Between a metal carrier and the robot's main circuit board there should be an insulating layer, which also holds a cable connector. One a year.

Datum: the front screw nearest the port edge, x rearward, y toward the keyboard. That screw and a second one at (0, 11) have heads 5 mm across and 0.8 mm high, standing on the carrier. Five M3 studs pass through at (33, 64), (71, 12), (122.5, -3), (165, -3) and (178, 65), each under a hexagon post 5.5 mm over flats that clamps the layer down. A metal tongue 20 mm wide, centred on x = 145, bends upward beyond y = 62.

The connector is 13 mm thick and lies along y = 0, from x = 0 rearward, partly over the first screw's head. A 3.6 mm cable tie holds it at x = 54; the carrier is open below that place. The carrier ends at x = -4.5 and 183.5, and at y = 70.5, but from x = 41 to 171 already at y = 62, apart from the tongue.

A flat plastic sheet does both jobs. I cut it by laser from 1 mm ABS, 188 x 76 mm, which covers most of the carrier under the main board.

The thickness comes from the screw heads. They are 0.8 mm high, so in 6 mm holes they stay below the surface, and the connector lies flat.

Five 3.4 mm holes let the studs through. The posts clamp the sheet, so it needs no fixing of its own. A notch 22 mm wide leaves 1 mm on each side of the bent tongue.

For the cable tie there is a single slot of 5 x 2 mm, beside the connector. On the other side the sheet ends at y = -6.5, level with the connector's flank, and the tie simply goes round that edge.

The part in CadQuery (millimetres):

```python
"""Insulating sheet.

The brief's datum, the front screw nearest the port edge, lies at x = -115, y = -80 here; z = 0 is the sheet's underside, on the carrier.
"""

import cadquery as cq

CLEAR = {1.6: 1.8, 2: 2.2, 2.5: 2.7, 3: 3.4, 4: 4.5}
WAFER_HEAD = (5, 0.8)
HINGE_X = (-115, 165)
HINGE_Y = (-80, -69)
HOOK_X = 30
HOOK_W = 20
HOOK_Y = (-18, -13.5, -6.7)
SHEET = (-120, 68, -86.5, -10.5)
SHEET_T = 1
MOUSE_AT, MOUSE_D, MOUSE_TIE_X = (-77, -80), 13, -61
TIE_W = 3.6
MAIN_HOLES = [(63, -15), (-82, -16), (-44, -68), (7.5, -83), (50, -83)]


left, right, near, far = SHEET
sheet = (
    cq.Workplane("XY", origin=(left, near, 0))
    .box(right - left, far - near, SHEET_T, centered=False)
    .faces(">Z")
    .workplane(origin=(0, 0, SHEET_T))
    .pushPoints(MAIN_HOLES)
    .hole(CLEAR[3])
    .pushPoints([(HINGE_X[0], y) for y in HINGE_Y])
    .hole(WAFER_HEAD[0] + 1)
    .pushPoints([(MOUSE_TIE_X, MOUSE_AT[1] + MOUSE_D / 2 + 1)])
    .rect(TIE_W + 1.4, 2)
    .cutThruAll()
    .pushPoints([(HOOK_X, (HOOK_Y[0] + far) / 2)])
    .rect(HOOK_W + 2, far - HOOK_Y[0])
    .cutThruAll()
)

result = sheet
```
